The middle of a slope mower's front beam shields the engine from whatever the machine drives into, and carries the front feet of a guard frame. Take x from the centreline, y forward from the middle track roller, and z from the floor. At each end it meets a side piece along the corners (±249, 604, 410), (±203, 681, 410), (±232, 725, 375) and (±226, 718, 340), on the inner skin. The side pieces are held 460 mm either side of the centreline. The feet rest at z = 414. Each has a hole for an M8 bolt at (±143, 664), and a 35 mm tube end that pokes through at (±180, 640), leaning rearward and 13 degrees outward, 42 degrees above level. The worst push is 6 kN rearward at the middle. The beam works outdoors; 150 a year.

A 6 kN push over a 920 mm span makes 1.38 kN·m, so the section needs depth from front to rear. I fold one 4 mm S700MC blank into a level shelf, a sloping brow and a short front face. At mid-span that is 86 mm deep, with a section modulus of about 6.7 cm³ and a stress near 205 MPa if it bends straight rearward, which even S235 would bear with its yield of 235 MPa. The section is lopsided, though, so it also tries to bend up or down. Held only at its ends and free to do so, it sees about 450 MPa at its rear edge. That is nearly twice the yield of S235, which would stay bent. S700MC yields at 700 MPa, about 1.5 times the stress. Welding softens it somewhat, but at the welds to the side pieces the bending moment is only about half that at the middle. The inside bend radius is 8 mm, twice the thickness, to suit this steel. A push test still has to prove it. Both bends are straight and parallel, so the press brake makes them in one setting. The shelf is 39 mm deep in the middle and 77 mm at the ends, where the feet need a seat. A 40 × 55 mm hole under each foot clears the slanted tube's end and its weld. A 9 mm hole beside it takes the foot's bolt.

The part in build123d (millimetres):

```python
"""Beam centre. x and z are the brief's, but y runs rearward here, so the beam lies at negative y."""

import math
from build123d import *

X = Vector(1, 0, 0)
Z = Vector(0, 0, 1)
SIDES = (1, -1)  # left, right
CLEAR = {4: 4.5, 6: 6.6, 8: 9, 10: 11, 12: 13.5}  # ISO 273 medium
SIDE_X = 450
SIDE_T = 10
BEAM_T, BEAM_Z = 4, 410
BEAM_KNEE, BEAM_NOSE, BEAM_CHIN, BEAM_TIP = Vector(203, -681, BEAM_Z), Vector(232, -725, 375), Vector(226, -718, 340), Vector(SIDE_X + SIDE_T, -586, 283)
TUBE_D = 35
FOOT_T = 4
HOOD_T, HOOD_Z = 3, 637
HOOP = [Vector(180, -640, BEAM_Z + BEAM_T + FOOT_T), Vector(235, -408, 632), Vector(437, -139, 823), Vector(244, 256, 851), Vector(205, 445, HOOD_Z + HOOD_T + FOOT_T)]


def sind(a):
    return math.sin(math.radians(a))


def cosd(a):
    return math.cos(math.radians(a))


def tand(a):
    return math.tan(math.radians(a))


def flip(p, s=-1):
    """The same point on the side s."""
    return Vector(s * p.X, p.Y, p.Z)


def whole(half):
    """An outline that is symmetric about x = 0, from its half."""
    return [*half, *((-p[0], *tuple(p)[1:]) for p in map(tuple, half[::-1]))]


def face_through(a, b, c, up):
    """The plane through three points, facing up; its x runs from a to b."""
    normal = (b - a).cross(c - a)
    return Plane(a, b - a, normal if normal.dot(up) > 0 else -normal)


def onto(plane, p, way):
    """p, moved along way into the plane."""
    return Vector(p) + way * ((plane.origin - Vector(p)).dot(plane.z_dir) / way.dot(plane.z_dir))


def belt_line(wheels):
    """Round wheels (u, v, r) given anticlockwise: each with the angles at which a taut band meets and leaves it. One of negative r runs on its back."""
    turns = [math.degrees(math.atan2(b[1] - a[1], b[0] - a[0]) - math.acos((a[2] - b[2]) / math.dist(a[:2], b[:2]))) for a, b in zip(wheels, wheels[1:] + wheels[:1])]
    return [(w, turns[k - 1], turns[k - 1] + (turns[k] - turns[k - 1]) % math.copysign(360, w[2])) for k, w in enumerate(wheels)]


def on_wheel(w, angle, grow=0):
    return Vector(w[0] + (w[2] + grow) * cosd(angle), w[1] + (w[2] + grow) * sind(angle))


def wrap(wheels, grow=0):
    """The closed line of a taut band round the wheels."""
    line, edges = belt_line(wheels), []
    for (w, a, b), (nxt, c, _) in zip(line, line[1:] + line[:1]):
        edges += [Edge.make_three_point_arc(*(on_wheel(w, t, grow) for t in (a, (a + b) / 2, b))), Edge.make_line(on_wheel(w, b, grow), on_wheel(nxt, c, grow))]
    return Wire(edges)


def link(plane, wheels, thick, grow=0, mode=Mode.ADD):
    """Extrudes the outline round some circles, evenly about the plane."""
    extrude(plane * Face(wrap(wheels, grow)), thick / 2, both=True, mode=mode)


def bosses(plane, spots, d, length, mode=Mode.ADD, both=False):
    with BuildSketch(plane) as s:
        with Locations(*spots):
            Circle(d / 2)
    extrude(s.sketch, length, dir=plane.z_dir, both=both, mode=mode)


def holes(plane, spots, d, depth=14):
    """Holes that reach depth to either side of the plane."""
    bosses(plane, spots, d, depth, Mode.SUBTRACT, True)


def fold(t, grow, *panels, r=None):
    """Folded sheet, t thick. The panels are polygons on one skin, and the metal lies toward grow from the first.
    Each further panel is a flange: its first two points lie on an edge of an earlier one. r is the inside radius."""
    r = r or t
    panels = [[Vector(p) for p in panel] for panel in panels]
    ups, bends = [face_through(*panels[0][:3], Vector(grow)).z_dir], []
    for k, panel in enumerate(panels[1:], 1):
        a, b = panel[:2]
        along = (b - a).normalized()
        j, p, q = next((j, p, q) for j, old in enumerate(panels[:k]) for p, q in zip(old, old[1:] + old[:1]) if all(((p - e).length + (q - e).length) - (q - p).length < 1e-4 for e in (a, b)))
        winding = sum((u.cross(v) for u, v in zip(panels[j], panels[j][1:] + panels[j][:1])), Vector())
        out, on = (q - p).cross(winding).normalized(), (panel[2] - a - along * (panel[2] - a).dot(along)).normalized()
        angle = math.degrees(math.atan2(on.dot(ups[j]), on.dot(out)))
        ups.append(ups[j] * cosd(angle) - out * sind(angle))
        panel[:] = [e - ups[k] * (e - a).dot(ups[k]) for e in panel]
        skin = r + t if angle > 0 else -r
        bends.append((j, k, a, b, out, on, angle, skin, abs(skin * tand(angle / 2))))
    faces = [Face(Wire.make_polygon(panel)) for panel in panels]
    for j, k, a, b, out, on, angle, skin, back in bends:
        past = (b - a).normalized() * max(1.5 * t, 2 * back)
        for i, way in ((j, -out), (k, on)):
            strip = Face(Wire.make_polygon([a - past + way * back, b + past + way * back, b + past - way * 0.01, a - past - way * 0.01]))
            faces[i] = max(faces[i].cut(strip).faces(), key=lambda f: f.area)
    solids = [Solid.extrude(face, up * t) for face, up in zip(faces, ups)]
    for j, k, a, b, out, on, angle, skin, back in bends:
        along, low, high = (b - a).normalized(), 0, (b - a).length
        for i, start in ((j, a - out * back), (k, a + on * back)):
            ends = [(Vector(v) - start).dot(along) for v in faces[i].vertices() if (Vector(v) - start).cross(along).length < 1e-4]
            low, high = max(low, min(ends)), min(high, max(ends))
        p, q = a - out * back + along * low, a - out * back + along * high
        solids.append(Solid.revolve(Face(Wire.make_polygon([p, q, q + ups[j] * t, p + ups[j] * t])), abs(angle), Axis(p + ups[j] * skin, out.cross(ups[j]) * math.copysign(1, angle))))
    add(solids[0].fuse(*solids[1:], tol=1e-5))


WING = face_through(BEAM_KNEE, BEAM_NOSE, BEAM_TIP, Z)
WING_HEEL = onto(WING, (0, -604, BEAM_Z), X)
FRONT_FOOT_BOLTS = [Vector(143, -664, HOOP[0].Z), onto(WING.offset(BEAM_T + FOOT_T), (248, -632, 0), Z)]


def tube_relief(at, way):
    """Room under a foot plate for the end of the tube."""
    link(Plane(at, (way.X, way.Y, 0), Z), [(-10, 0, TUBE_D / 2 + 2.5), (5, 0, TUBE_D / 2 + 2.5)], 6 * FOOT_T, mode=Mode.SUBTRACT)


FRONT_LEG = (HOOP[1] - HOOP[0]).normalized()

span = lambda a, b: [a, flip(a), flip(b), b]
shelf = [BEAM_KNEE, flip(BEAM_KNEE), *whole([WING_HEEL, (150, WING_HEEL.Y, BEAM_Z), (150, -642, BEAM_Z)])[::-1]]
with BuildPart() as p:
    fold(BEAM_T, Z, span(BEAM_KNEE, BEAM_NOSE), span(BEAM_NOSE, BEAM_CHIN), shelf, r=2 * BEAM_T)  # S700MC needs a wider bend than mild steel
    for s in SIDES:
        tube_relief(flip(HOOP[0], s), flip(FRONT_LEG, s))
    holes(Plane.XY.offset(BEAM_Z), [tuple(flip(FRONT_FOOT_BOLTS[0], s))[:2] for s in SIDES], CLEAR[8], 5)

result = p.part
```
